Wire spools in a carousel turn on loose rods. Please design the bracket that holds one end of these rods on a carrier's upright; the same part is used left and right.

Datum is midway between two M8 bolts, one 20 mm above it and one 20 mm below. Each rod end has a neck of 12 mm diameter and 12 mm length. One neck's axis lies 122 mm in front of the datum and 25.5 mm below it. The other lies 124 mm behind and 1.5 mm above. A separate latch for the front rod turns on an M5 screw, 76 mm in front and 30 mm above.

A neck brings up to 981 N down. The clerk also jerks wire out to the front, and the rod must stay put. Rods are dropped in by hand from above. Annual quantity is 2,880.

A flat plate does the whole job, so it is laser cut from 5 mm S235. Being flat, it works on either side of a bay. A blanking die would suit the quantity, but the laser needs no tool and lets the outline change.

Strength doesn't set the thickness: 981 N x 124 mm on the section at the bolts gives about 25 MPa. The M5 thread for the latch does, with six turns in 5 mm.

Each seat is a notch with a 6.5 mm radius, for the 12 mm neck. It opens at 50 degrees, up and to the rear. A forward jerk therefore pulls the rod under a lip on the front side, instead of out through the mouth. Behind the rear seat the edge climbs on as a long ramp, which guides a rod down into place.

The bolt holes are 9 mm. Outer corners have a 2.5 mm radius, because hands reach in here at every spool change.

CAD program (build123d, mm):

```python
"""Spool holder."""

from build123d import *

HOLE_PITCH = 40
HOLDER_T = 5
FRONT_SEAT = (-122, -25)
REAR_SEAT = (124, 2)
SEAT_R = 6.5
SEAT_ANGLE = 50
SEAT_LIP = 20
LATCH_PIVOT = (-76, 30)

front, rear = ([Vector(seat) + Vector(along, side * SEAT_R).rotate(Axis.Z, SEAT_ANGLE) for along, side in ((ramp, -1), (0, -1), (0, 1), (SEAT_LIP, 1))]
               for seat, ramp in ((FRONT_SEAT, 32), (REAR_SEAT, 88)))
with BuildPart() as holder:
    with BuildSketch() as outline:
        Polygon((-178, -60), (176, -20), (174, 30), *rear, (110, 32), (80, 54), (50, 46), (-58, 40), (-94, 52), *front, (-126, 13), (-156, 10), align=None)
        fillet([v for v in outline.vertices() if min(v.distance_to(FRONT_SEAT), v.distance_to(REAR_SEAT)) > 2 * SEAT_R], 2.5)
        with Locations(FRONT_SEAT, REAR_SEAT):
            Circle(SEAT_R, mode=Mode.SUBTRACT)
    extrude(amount=HOLDER_T / 2, both=True)
    with GridLocations(0, HOLE_PITCH, 1, 2):
        Hole(4.5)
    with Locations(LATCH_PIVOT):
        Hole(2.5)

result = holder.part
```
